- The thumb presses this piece to work a pipette, hundreds of times a day.
- Datum: axis, z = 0 at the top of the setting sleeve, with the pipette at rest at its largest volume.
- Push rod: 3.0 across, ends at z 19.0; its last 6 mm is knurled. The piece must stay on it for good.
- Travel: 15.2 down from rest; up to 0.6 above rest at the end of the setting range.
- Volume wheel round the axis: top at z 2.5, hole 7.4. Below it the sleeve's bore narrows slowly from 7.56 to about 7.3 at z −15.
- Nothing that touches the thumb may touch the wheel at full travel.
- Force: 25 N in use, 35 N in misuse.
- Whole pipette is steamed at 121 °C and wiped with ethanol.
- 40,000 a year.

Full travel settles the length. The head must start at least 15.2 mm above the wheel's top at z 2.5, which is z 17.7. I put its underside at z 18.5, so 0.8 mm remains at the bottom.

The stem is 7 mm across, tapering to 6.6 at its foot. It clears the wheel's hole by at least 0.2 mm all round and enters the sleeve without touching. The head is 16 mm across and gently domed to spread 25 N over the thumb.

The bore grips the knurled end of the rod over nearly 6 mm with 0.04 mm of press, and the rod bottoms in it. Thumb force therefore goes straight into the rod's end, and the press only has to keep the button from pulling off. Below the grip the bore opens slightly to lead the rod in.

PPSU is tough and stands repeated steam. The button is injection moulded and parted at the head's rim, where the mould needs no slides.

The model, in OpenSCAD:

```openscad
// Plunger button.

$fn = 96;

ROD_D = 3;
ROD_Z = 19.5;
ROD_L = 117;
ROD_GRIP = 6;
BUTTON_D = 16;
BUTTON_RIM = 1.5;
STEM_D = 7;
STEM_L = 18.5;
BUTTON_Z = 117.5;

eps = 0.01;
steps = 24;  // points on each span of a spline

r = BUTTON_D / 2;
rim = STEM_L + BUTTON_RIM;
seat = ROD_Z + ROD_L - BUTTON_Z;

function size(v) = abs(v.x) + abs(v.y);

// Cubic from a to b with end derivatives u and v over a length h, without a itself
function span(a, b, u, v, h) = [
    for (i = [1:steps])
        let (t = i / steps)
        a * (1 + 2 * t) * (1 - t) * (1 - t) + b * t * t * (3 - 2 * t)
            + u * h * t * (1 - t) * (1 - t) + v * h * t * t * (t - 1)
];

// Smooth curve through a, b and c, leaving along ta and arriving along tc, without a itself
function spline(a, b, c, ta, tc) =
    let (
        h = norm(b - a),
        k = norm(c - b),
        s = (b - a) / h,
        q = (c - b) / k,
        bend = (q - s) / (h + k),
        u = ta * size(s - bend * h),
        w = tc * size(q + bend * k),
        v = (3 * (k * s + h * q) - k * u - h * w) / (2 * (h + k))
    )
    concat(span(a, b, u, v, h), span(b, c, v, w, k));

module button_body() {
    rotate_extrude()
        polygon(concat(
            [[0, 0], [STEM_D / 2 - 0.2, 0], [STEM_D / 2, STEM_L]],
            spline([STEM_D / 2, STEM_L], [r - 1.2, STEM_L + 0.4], [r, rim], [1, 0], [0, 1]),
            spline([r, rim], [r - 1.6, rim + 1.3], [0, rim + 2], [0, 1], [-1, 0])
        ));
}

module rod_bore() {
    rotate_extrude()
        polygon([
            [0, -eps],
            [ROD_D / 2 + 0.2, -eps],
            [ROD_D / 2 + 0.2, 0],
            [ROD_D / 2 + 0.04, seat - ROD_GRIP],
            [ROD_D / 2 - 0.02, seat - ROD_GRIP + 0.3],
            [ROD_D / 2 - 0.02, seat],
            [0, seat]
        ]);
}

difference() {
    button_body();
    rod_bore();
}
```
